A moving surface at the rear of a drone's left tail panel, which steers in pitch and yaw. Datum: the hinge axis, from the surface's upper end toward the left; mm.

- It swings 25° each way.
- Bay between the panel's ends: 688 long. Trailing edge 80 behind the axis, 1.1° out of parallel with the panel's spanwise line.
- It continues the panel's faces: 17.7 apart at the axis, 3.6 at the trailing edge. The axis lies 2 under the upper face.
- The fixed spar's rear face is 1.75 ahead of the axis.
- Four hinge points at 40, 355, 495 and 644. Their barbed legs, 4.5 diameter, run back and down at 25° and end 22 from the axis.
- Control horn at 425, held by three 2.9 screws from above: two at 25 behind the axis, 16 apart, and one at 43. Their heads bear on one aluminium plate, 1.5 thick, on the upper face.
- Hinge moment 0.75 N m; servo stall 3.2 N m. Rain.
- 60 a year.

A solid strip of cedar is light, stiff enough for a moment under 1 N m, and takes glued hinge legs and the squeeze of the horn's screws without inserts. A hollow surface would need a block at each of those five places. It is sawn to a constant wedge, drilled in a jig and painted against rain.

The length is 684, which leaves 2 mm at each end. Both ends are cut in the line of flight, about a degree off square, so those gaps stay even.

The front face decides whether it moves freely. With the axis close under the upper face, the lower edge swings forward as the surface goes down. I bevel the front by 31°, so 6° are left at the full 25°.

Hinge holes are 4.6 wide and reach 23 from the axis, a millimetre past the leg for surplus glue. The horn's three holes are 3.2 and go right through, square to the upper face, so that the screws clamp the wood.

The model, in build123d:

```python
"""Left ruddervator."""

import math
from dataclasses import dataclass
from functools import cache
from build123d import *

EDGE, EDGE_BREAK = 1.8, 0.6  # half the thickness of a trailing edge; its broken corner
TAIL_HORN_X = 465
FLAP_CHORD = 80
FLAP_GAP = 2
FLAP_BEVEL = 31
KNUCKLE = 1.75
HINGE_SINK = 2
HINGE_HOLE = 4.6
HINGE_LEGS = ((14, 35), (22, 25))
ARM = 34
HORN_SCREWS = ((-8, -25), (8, -25), (0, -43))
SERVO_AHEAD, SERVO_LIFT = 144, 10.3  # its axis ahead of the trailing edge and inside the lower skin
BOOM_Z = 450
TAIL_Z, TAIL_SLOPE = 778, 25.5
TAIL_TOP_LE, TAIL_TOP_TE, TAIL_LOW_LE, TAIL_LOW_TE = -1345, -1640, -1335, -1655
TAIL_FOIL = (0.056, 0.3, 0.43)
TAIL_RUN = (TAIL_Z - BOOM_Z) / math.sin(math.radians(TAIL_SLOPE))
TAIL_IN, TAIL_OUT = 38, round(TAIL_RUN) - 36  # ends of a panel along its slope
SIDES = (1, -1)  # right, left
HIGH = (Align.CENTER, Align.CENTER, Align.MAX)


def point(place, *at):
    return (place * Pos(*at)).position


def across(x):
    """The plane of a rib: sketch x is y, sketch y is z."""
    return Plane.YZ.offset(x)


def spaced(a, b, steps):
    return [a + (b - a) * k / steps for k in range(steps + 1)]


def curve(points):
    return Edge.make_spline(points, parameters=list(range(len(points))))


def closed(edge, *corners):
    points = [edge.end_point(), *corners, edge.start_point()]
    return Wire([edge, *(Edge.make_line(a, b) for a, b in zip(points, points[1:]))])


def foil_height(back, chord, foil):
    """Half an aerofoil: an elliptic nose, a parabola from the crest, then flat to the trailing edge."""
    height, crest, flat = foil
    s = back / chord
    if s < crest:
        return (height * chord + EDGE) * math.sqrt(max(1 - (1 - s / crest) ** 2, 0))
    run = min(s, flat) - crest
    return EDGE + height * chord * (1 - (run**2 + 2 * run * max(s - flat, 0)) / ((flat - crest) * (2 - flat - crest)))


def foil_point(chord, foil, t):
    """(Distance behind the leading edge, height); t runs from 0 at the nose over 1 at the crest to 2 at the trailing edge."""
    height, crest, _ = foil
    if t < 1:
        return crest * chord * (1 - math.cos(t * math.pi / 2)), (height * chord + EDGE) * math.sin(t * math.pi / 2)
    pace = crest * math.pi / 2
    back = chord * (crest + pace * (t - 1) + (1 - crest - pace) * (t - 1) ** 2)
    return back, foil_height(back, chord, foil)


class Surface:
    """A lifting surface along x, with its chord in z = 0. face is 1 for the upper half, -1 for the lower."""

    def point(self, x, t, face, inset=0.0):
        def outside(x, t):
            le, te, foil = self.section(x, face)
            back, height = foil_point(le - te, foil, t)
            return Vector(x, le - back, face * height)

        if not inset:
            return outside(x, t)
        normal = (outside(x, t + 1e-3) - outside(x, t - 1e-3)).cross(outside(x + 0.5, t) - outside(x - 0.5, t)).normalized() * face
        return outside(x, t) - Vector(0, normal.Y, normal.Z) * (inset / (1 - normal.X**2))

    def half(self, x, face, inset=0.0, under=0.0):
        """The outline of one half. The outer corner of the trailing edge is broken; under carries the outline on past the chord."""
        points = [self.point(x, t, face, inset) for t in [-1 / 14] * bool(under) + spaced(0, 1, 14)[:-1] + spaced(1, 1.96, 13)]
        sweep = math.hypot(1, self.section(x + 0.5, face)[1] - self.section(x - 0.5, face)[1])
        tail = self.section(x, face)[1] + inset * sweep
        corner = [(0, EDGE - inset + 0.15)] if inset else [(EDGE_BREAK * sweep, EDGE + 0.1), (0, EDGE - EDGE_BREAK)]
        return closed(curve(points), *[Vector(x, tail + ahead, face * height) for ahead, height in [*corner, (0, -under)]])


@dataclass(frozen=True)
class Panel(Surface):
    """Straight taper through two stations (x, leading edge, trailing edge)."""

    inner: tuple
    outer: tuple
    upper: tuple
    lower: tuple

    def section(self, x, face=1):
        t = (x - self.inner[0]) / (self.outer[0] - self.inner[0])
        le, te = (a + (b - a) * t for a, b in zip(self.inner[1:], self.outer[1:]))
        return le, te, self.upper if face > 0 else self.lower

    def z(self, x, y, face, inset=0.0):
        le, te, foil = self.section(x, face)
        rise = (foil_height(le - y + 0.1, le - te, foil) - foil_height(le - y - 0.1, le - te, foil)) / 0.2
        return face * (foil_height(le - y, le - te, foil) - inset * math.hypot(1, rise))

    def middle(self, x, y):
        return (self.z(x, y, 1) + self.z(x, y, -1)) / 2

    def body(self, x0, x1, face, inset=0.0, under=0.0):
        return Solid.make_loft([self.half(x, face, inset, under) for x in (x0, x1)], ruled=True)


TAIL = Panel((0, TAIL_TOP_LE, TAIL_TOP_TE), (TAIL_RUN, TAIL_LOW_LE, TAIL_LOW_TE), TAIL_FOIL, TAIL_FOIL)


@dataclass(frozen=True)
class Flap:
    """A control surface, hinged under its upper skin. In its own frame x lies along the hinge and y forward."""

    panel: Panel
    start: float
    end: float
    horn_x: float
    travel: float
    screw: float

    @property
    def sweep(self):
        return math.atan(self.panel.section(1)[1] - self.panel.section(0)[1])

    def rise(self, face):
        height, crest, flat = self.panel.section(0, face)[2]
        return 2 * height / (2 - flat - crest) / math.cos(self.sweep)

    def z(self, y, face):
        """Height of the upper or lower face over the hinge."""
        return face * (EDGE + self.rise(face) * (FLAP_CHORD + y)) - self.hinge_z

    @property
    def hinge_z(self):
        return EDGE + self.rise(1) * FLAP_CHORD - HINGE_SINK

    def y(self, x, ahead=0.0):
        return self.panel.section(x)[1] + (FLAP_CHORD + ahead) / math.cos(self.sweep)

    def at(self, x, side=1):
        return Pos(side * x, self.y(x), self.hinge_z) * Rot(0, 0, side * math.degrees(self.sweep))

    def on(self, y, face):
        """A place on the upper or lower face, with z upward."""
        return Pos(0, y, self.z(y, face)) * Rot(face * math.degrees(math.atan(self.rise(face))), 0, 0)

    @property
    def hinges(self):
        return self.start + 40, self.horn_x - 70, self.horn_x + 70, self.end - 40

    @property
    def bay(self):
        return self.on(SERVO_AHEAD - FLAP_CHORD, -1)

    @property
    def servo(self):
        return point(self.bay, 0, 0, SERVO_LIFT)

    @property
    def eye(self):
        """The horn's eye: square to the line from hinge to servo, so that arm, rod and horn make a parallelogram."""
        return Vector(0, self.servo.Z, -self.servo.Y).normalized() * ARM

    def in_bay(self, at, side=1):
        return self.at(self.horn_x, side) * self.bay * Pos(side * at[0], at[1], 0)


RUDDERVATOR = Flap(TAIL, TAIL_IN + FLAP_GAP, TAIL_OUT - FLAP_GAP, TAIL_HORN_X, 25, 22)


def strip(flap, outline, start, end):
    """A bevelled strip along the hinge, with both ends cut in the line of flight."""
    with BuildPart() as part:
        with BuildSketch(Plane.YZ.offset(-20)):
            Polygon(*outline, align=None)
        extrude(amount=end - start + 60, dir=(1, 0, 0))
        split(bisect_by=Plane(flap.at(start).inverse() * Location(across(start))), keep=Keep.TOP)
        split(bisect_by=Plane(flap.at(start).inverse() * Location(across(end))), keep=Keep.BOTTOM)
    return part.part


def flap_section(flap):
    bevel = math.radians(FLAP_BEVEL)
    front = [(flap.z(0, face) * math.sin(bevel) - KNUCKLE) / (math.cos(bevel) - face * flap.rise(face) * math.sin(bevel)) for face in SIDES]
    return [(y, flap.z(y, face)) for y, face in ((front[0], 1), (-FLAP_CHORD, 1), (-FLAP_CHORD, -1), (front[1], -1))]


def horn_screws(flap):
    """In the flap's frame at the horn; the screws stand square to the upper face."""
    return [flap.on(0, 1) * Pos(x, y, 0) for x, y in HORN_SCREWS]


def flap_holes(flap, side=1):
    return [flap.at(flap.start, side).inverse() * flap.at(flap.horn_x, side) * at for at in horn_screws(flap)]


def hinge_leg(k):
    """The leg in the spar (0) or in the surface (1) runs down this place's z."""
    return Rot(SIDES[k] * (90 - HINGE_LEGS[k][1]), 0, 0)


def hinge_holes(flap, k, side=1):
    return [flap.at(flap.start - FLAP_GAP * (k == 0), side).inverse() * flap.at(x, side) * hinge_leg(k) for x in flap.hinges]


HINGE_DRILLED = HINGE_LEGS[1][0] + 1


@cache
def control_surface(flap):
    with BuildPart() as surface:
        add(strip(flap, flap_section(flap), flap.start, flap.end))
        with Locations(*flap_holes(flap)):
            Cylinder(3.2 / 2, 60, mode=Mode.SUBTRACT)
        with Locations(*hinge_holes(flap, 1)):
            Cylinder(HINGE_HOLE / 2, HINGE_DRILLED, align=HIGH, mode=Mode.SUBTRACT)
            with Locations((0, 0, -HINGE_DRILLED)):
                Cone(0, HINGE_HOLE / 2, 0.3 * HINGE_HOLE, align=HIGH, mode=Mode.SUBTRACT)
    return surface.part


right = control_surface(RUDDERVATOR)

with BuildPart() as left:
    add(right.mirror(Plane.YZ))

result = left.part
```
